The cap closes a 32 mm air cylinder at 8 bar, brings in the air through a G1/4 port on one side and holds the needle that throttles the end cushion. Its inner face meets a 1.4 mm plastic flange with a 12.8 mm centring spigot and a ring channel at 10.5 mm radius, sealed against that face by a 14 × 1.5 mm O-ring inside the channel and a 25 × 1.5 mm one outside it, and the cap itself must stand on the aluminium barrel 1.5 mm beyond that face; a steel band's tail, 6.8 mm wide, sticks 16 mm into the cap at 15.6 mm from the axis. Four M6 screws on a 36 mm square pass through, with heads 11.5 mm wide and 5 mm high over 8 mm sleeves 14 mm long, bearing 20.5 mm from the inner face, and the needle has an M4 × 0.5 thread, a 5 mm sealed head and a 6 mm retaining ring. The same cap must fit both ends, 10,000 a year.

Heavy sections round port and needle must hold 8 bar, so the cap is gravity die-cast in A356, then machined on both faces. It is 52 mm square and 25.5 mm long, which sets the screw heads flush.

Four 10.5 mm bosses, 1.5 mm high, stand on the barrel through holes in the flange, metal to metal. The band's tail lies in a cored pocket. There are three such pockets, so the cap can be turned; only with the port toward the band must the tail be cut.

The port lies 5.5 mm off centre and the needle 4.5 mm the other way. Beside the port the screw bore narrows to 8.5 mm, which leaves a 1.7 mm wall to the port's thread. A bore as wide as the 12 mm head seat would break into it. A 2 mm drilling from the inner face leads the cushion's air to the needle's seat.

The part in CadQuery (millimetres):

```python
"""End cap. The seal face is z = 0, and four bosses stand out of it; port and needle lie on the -X side."""

from math import radians, sqrt, tan
import cadquery as cq

CAP, CAP_L, CAP_R, CAP_EDGE, CAP_GRID = 52, 25.5, 6, 1.5, 36
BOSS_D, BOSS_H = 10.5, 1.5  # each cap stands on the barrel with four bosses, metal on metal
DRAFT = 1
CORE_DRAFT = 2.5
CLEAR = {2.5: 2.9, 3: 3.4, 4: 4.5, 5: 5.5, 6: 6.6}  # ISO 273 medium
POINT, SINK = 140, 0.3  # carbide drills; the countersink on a thread
PILOT_D, PILOT_L = 13, 3
BLEED_R = 10.5
PORT_D = 13.16
PORT_DRILL = 11.8
PORT_THREAD = 12
PORT_Z, PORT_OFFSET, PORT_SPOT_D, PORT_SPOT, PORT_END = 14.5, 5.5, 19, 24.5, 1.5  # spot face and depth
CAP_FLOOR, CAP_HUB_R, CAP_POCKET, CAP_POCKET_W = 4, 14.8, 21.6, 20
SCREW_HEAD_L = 5
SCREW_BORE = 12
SLEEVE_L = 14
SLEEVE_CONE = 2.3
SLEEVE_BORE = 8.5
CAP_STOCK = 1.2  # as cast
NEEDLE_Z = 5.5
NEEDLE_OFFSET = 4.5
NEEDLE_BORE, NEEDLE_BORE_END, NEEDLE_THREAD_END, NEEDLE_SEAT, NEEDLE_SEAT_D = 5, 17.5, 10.9, 8, 2
NEEDLE_M = 4
NEEDLE_PITCH = 0.5
RETAINER_D = 6
RETAINER_AT = 23.5
BLEED_X = sqrt(BLEED_R**2 - NEEDLE_OFFSET**2)


def spaced(count, pitch):
    return [(k - (count - 1) / 2) * pitch for k in range(count)]


CAP_SCREWS = [(y, z) for y in spaced(2, CAP_GRID) for z in spaced(2, CAP_GRID)]


def slope(angle):
    return tan(radians(angle))


def turned(points):
    """A solid of revolution about Z from (radius, z) points."""
    return cq.Workplane("XZ").polyline(points).close().revolve(360, (0, 0), (0, 1))


def drilled(d, depth):
    """A blind hole down from z = 0, with the drill's point."""
    return turned([(0, 0), (d / 2, 0), (d / 2, -depth), (0, -depth - d / 2 / slope(POINT / 2))])


def beside(tool, offset, z, at):
    """The tool at the place of the port or the needle in the cap, at that distance from the cap's middle."""
    return tool.rotate((0, 0, 0), (0, 1, 0), -90).translate((-at, offset, z))


def cap_casting():
    """The casting, cored for its air chamber, with the seal face and the end face machined."""
    outline = cq.Sketch().rect(CAP, CAP).vertices().fillet(CAP_R)
    body = (
        cq.Workplane("XY")
        .placeSketch(outline)
        .extrude(CAP_L, taper=DRAFT)
        .faces(">Z")
        .edges()
        .fillet(CAP_EDGE)
    )

    # the cores start at the stock on the seal face
    face, depth = cq.Workplane("XY", origin=(0, 0, -CAP_STOCK)), CAP_L - CAP_FLOOR + CAP_STOCK
    half = CAP_POCKET_W / 2
    hub_x = sqrt(CAP_HUB_R**2 - half**2)
    outline = (
        cq.Sketch()
        .segment((hub_x, -half), (CAP_POCKET, -half))
        .segment((CAP_POCKET, half))
        .segment((hub_x, half))
        .arc((CAP_HUB_R, 0), (hub_x, -half))
        .assemble()
        .vertices()
        .fillet(2.5)
    )
    pocket = face.placeSketch(outline).extrude(depth, taper=CORE_DRAFT).faces(">Z").edges().fillet(1.4)
    for angle in (-90, 0, 90):
        body = body.cut(pocket.rotate((0, 0, 0), (0, 0, 1), angle))
    pilot = face.circle(PILOT_D / 2 - 1).extrude(depth, taper=CORE_DRAFT).faces(">Z").edges().fillet(1.4)
    return body.cut(pilot)


def needle_way():
    """From the cap's side, at z = 0: the retainer's seat, the O-ring's bore with its lead-in, the thread and the needle's seat."""
    seat, bore, drill = RETAINER_D / 2, NEEDLE_BORE / 2, RETAINER_D / 2 - 0.1
    core, ledge = (NEEDLE_M - NEEDLE_PITCH) / 2, RETAINER_AT - 0.5
    steps = [(0, CAP / 2), (seat + SINK, CAP / 2), (seat, CAP / 2 - SINK), (seat, RETAINER_AT), (drill, RETAINER_AT), (drill, ledge), (bore, ledge - (drill - bore) / slope(59)),
             (bore, NEEDLE_BORE_END), (NEEDLE_M / 2, NEEDLE_BORE_END), (NEEDLE_M / 2, NEEDLE_THREAD_END), (core, NEEDLE_THREAD_END), (core, NEEDLE_SEAT), (0, NEEDLE_SEAT)]
    return turned([(r, at - CAP / 2) for r, at in steps])


bosses = cq.Workplane("XY").pushPoints(CAP_SCREWS).circle(BOSS_D / 2).extrude(-BOSS_H)
cap = cap_casting().union(bosses)

pilot = turned([(0, 0), (PILOT_D / 2 + SINK, 0), (PILOT_D / 2, SINK), (PILOT_D / 2, PILOT_L + 1), (0, PILOT_L + 1)])
bleed = drilled(NEEDLE_SEAT_D, NEEDLE_Z).rotate((0, 0, 0), (1, 0, 0), 180).translate((-BLEED_X, NEEDLE_OFFSET, 0))
cap = cap.cut(pilot).cut(bleed)

cap = (
    cap.faces(">Z")
    .workplane(origin=(0, 0, CAP_L))
    .pushPoints(CAP_SCREWS)
    .cboreHole(CLEAR[6], SCREW_BORE, SCREW_HEAD_L)
)
sleeve = drilled(SLEEVE_BORE, SCREW_HEAD_L + SLEEVE_L + SLEEVE_CONE)
for x, y in CAP_SCREWS:
    cap = cap.cut(sleeve.translate((x, y, CAP_L)))

port = [(0, 2), (PORT_SPOT_D / 2, 2), (PORT_SPOT_D / 2, 0), (PORT_D / 2 + SINK, 0), (PORT_D / 2, -SINK), (PORT_D / 2, -PORT_THREAD), (0, -PORT_THREAD)]
for tool in (turned(port), drilled(PORT_DRILL, PORT_SPOT - PORT_END)):
    cap = cap.cut(beside(tool, -PORT_OFFSET, PORT_Z, PORT_SPOT))
for tool in (needle_way(), drilled(NEEDLE_SEAT_D, CAP / 2 - PORT_END)):
    cap = cap.cut(beside(tool, NEEDLE_OFFSET, NEEDLE_Z, CAP / 2))

result = cap
```
